- Turns the hob arbor of a gear hobbing head: 3.7 kN m, 4.2 peak, up to 150 rpm, with the shocks of an interrupted cut.
- Datum: nose face; depths run inward.
- Arbor: SK50, taper 7:24 from 69.85, flange 128.57 with two drive slots 25.7 wide. An M24 drawbar pulls it in from the rear.
- Bearings: two taper roller 30220, bore 100. Their inner rings are 34 wide and end at 25 and 685.
- Gear: hub from 380 to 540, bore 100, keyway for a 28 x 16 key. Loose spacers fill the gaps to the bearings.
- Front lip seal: runs on 130, in a cap between 6 and 25.
- Behind the rear bearing: a 20 mm seal ring, then a lock nut M100 x 2, 26 wide.
- Oil inside the case, chips and cutting oil outside.
- Six a year.

Changing arbors wears the taper and the cut hammers the drive keys, so both must be hard, while the shocks call for a tough core. That means 16MnCr5, turned, case-hardened and ground on taper and seats. The thread is left soft.

Behind the 130 shoulder the shaft keeps one diameter, 100, up to the thread. Bearings, spacers and gear all go on from the rear, the bearings and gear warm, since the seat is 0.02 over their bores. One nut clamps them against the shoulder.

The front seal's lip has to climb 0.7 from the 128.57 nose to the 130 seat, and a sharp step there can cut it. So a polished slope of 20 degrees, 2 long, leads it up from depth 6 to 8. The drive keys and the nose's front rim are sharp, and wider than the relaxed lip, so the seal goes on over a thin tapered sleeve that covers both.

The weakest section is at that shoulder, where the taper is still 62.6 wide and leaves a wall of 18.7. Torsion there is 3.7 kN m / 166 cm³ = 22 MPa.

The two drive keys are milled from the solid nose, so there are no screws to work loose. Each takes 3.7 / (2 x 0.052) = 36 kN, or 58 MPa in shear. At sharp roots the hammering can start cracks in the hard case, so they have a radius of 2; the arbor's flange stands 3.2 off the nose face and clears it.

The gear's key seat is as long as the hub, 160. Its flank carries 74 kN / (132 x 7.2) = 78 MPa. A 26 mm bore lets the drawbar through.

CAD program (OpenSCAD, mm):

```openscad
// Hob spindle. The origin is on its axis, 355 behind the nose face; z runs to the rear.

$fn = 180;

eps = 0.01;

BORE = 26;  // ISO 273, clear of M24
KEYWAY = [28, 10, 6.4];  // DIN 6885: width, depth in shaft, in hub
KEY_CORNER = 0.76;
LEAD_IN = 1;  // on the thread's end
SHOULDER_R = 1;  // in the corner behind the 130 shoulder
TIGHT = 0.02;
SEAL_D = 130;  // DIN 3760: shaft
SEAL_SLOPE = 2;  // length of the slope that leads the seal's lip up from the nose; polished
HEAD_Y = 330;
BULL_KEY = 160;
SPINDLE_D = 100;
SPINDLE_NOSE = -HEAD_Y - 25;
SPINDLE_END = HEAD_Y + 48;
BULL_HUB = [25, 185];
SPINDLE_CAP_T = 19;
SEAL_RING_T = 20;
SPINDLE_THREAD = HEAD_Y + SEAL_RING_T - 2;

// SK50
gauge = 69.85;  // gauge diameter
length = 101.75;
slope = 7 / 48;
nose = 128.57;

// Drive keys
wide = 25.4;
high = 12.5;
between = 80;  // room between the two
root = 2;  // radius at their roots


// The turned spindle, with its taper and bore, as far as the tips of the drive keys.
module turned() {
    seat_r = (SPINDLE_D + TIGHT) / 2;
    taper_end = SPINDLE_NOSE + length + 3;
    rotate_extrude()
        polygon(concat(
            [
                [gauge / 2 + slope * high, SPINDLE_NOSE - high],
                [nose / 2, SPINDLE_NOSE - high],
                [nose / 2, -HEAD_Y - SPINDLE_CAP_T],
                [SEAL_D / 2, -HEAD_Y - SPINDLE_CAP_T + SEAL_SLOPE],
                [SEAL_D / 2, -HEAD_Y]
            ],
            [for (i = [0 : 12])
                let (a = 270 - 7.5 * i)
                [seat_r + SHOULDER_R * (1 + cos(a)), -HEAD_Y + SHOULDER_R * (1 + sin(a))]],
            [
                [seat_r, SPINDLE_THREAD],
                [SPINDLE_D / 2, SPINDLE_THREAD],
                [SPINDLE_D / 2, SPINDLE_END - LEAD_IN],
                [SPINDLE_D / 2 - LEAD_IN, SPINDLE_END],
                [BORE / 2, SPINDLE_END],
                [BORE / 2, taper_end],
                [gauge / 2 - slope * (length + 3), taper_end]
            ]
        ));
}

// Clears the nose face between and beside the two drive keys, and leaves a radius at their roots.
module drive_key_room() {
    deep = high + 2 * root;  // its outer corners lie beyond the keys' tips
    translate([0, 0, SPINDLE_NOSE - deep]) {
        rounded_disc(between, deep, root);
        for (a = [90, 270])
            rotate([90, 0, a])
                linear_extrude(2 * nose, center = true)
                    offset(r = root) offset(delta = -root)
                        translate([wide / 2, 0]) square([nose, deep]);
    }
}

// A disc along z with rounded rims.
module rounded_disc(d, h, corner) {
    rotate_extrude()
        intersection() {
            offset(r = corner) offset(delta = -corner)
                translate([-d / 2, 0]) square([d, h]);
            translate([0, -eps]) square([d, h + 2 * eps]);
        }
}

// The seat of a round-ended key toward +y.
module key_seat(d, span) {
    key_w = KEYWAY[0];
    deep = KEYWAY[1];
    hub = KEYWAY[2];
    hull()
        for (s = [-1, 1])
            translate([0, d / 2 - deep, s * (span - key_w) / 2])
                rotate([-90, 0, 0])
                    rounded_disc(key_w, deep + hub - 0.3, KEY_CORNER);
}

difference() {
    turned();
    drive_key_room();
    translate([0, 0, (BULL_HUB[0] + BULL_HUB[1]) / 2])
        key_seat(SPINDLE_D, BULL_KEY);
}
```
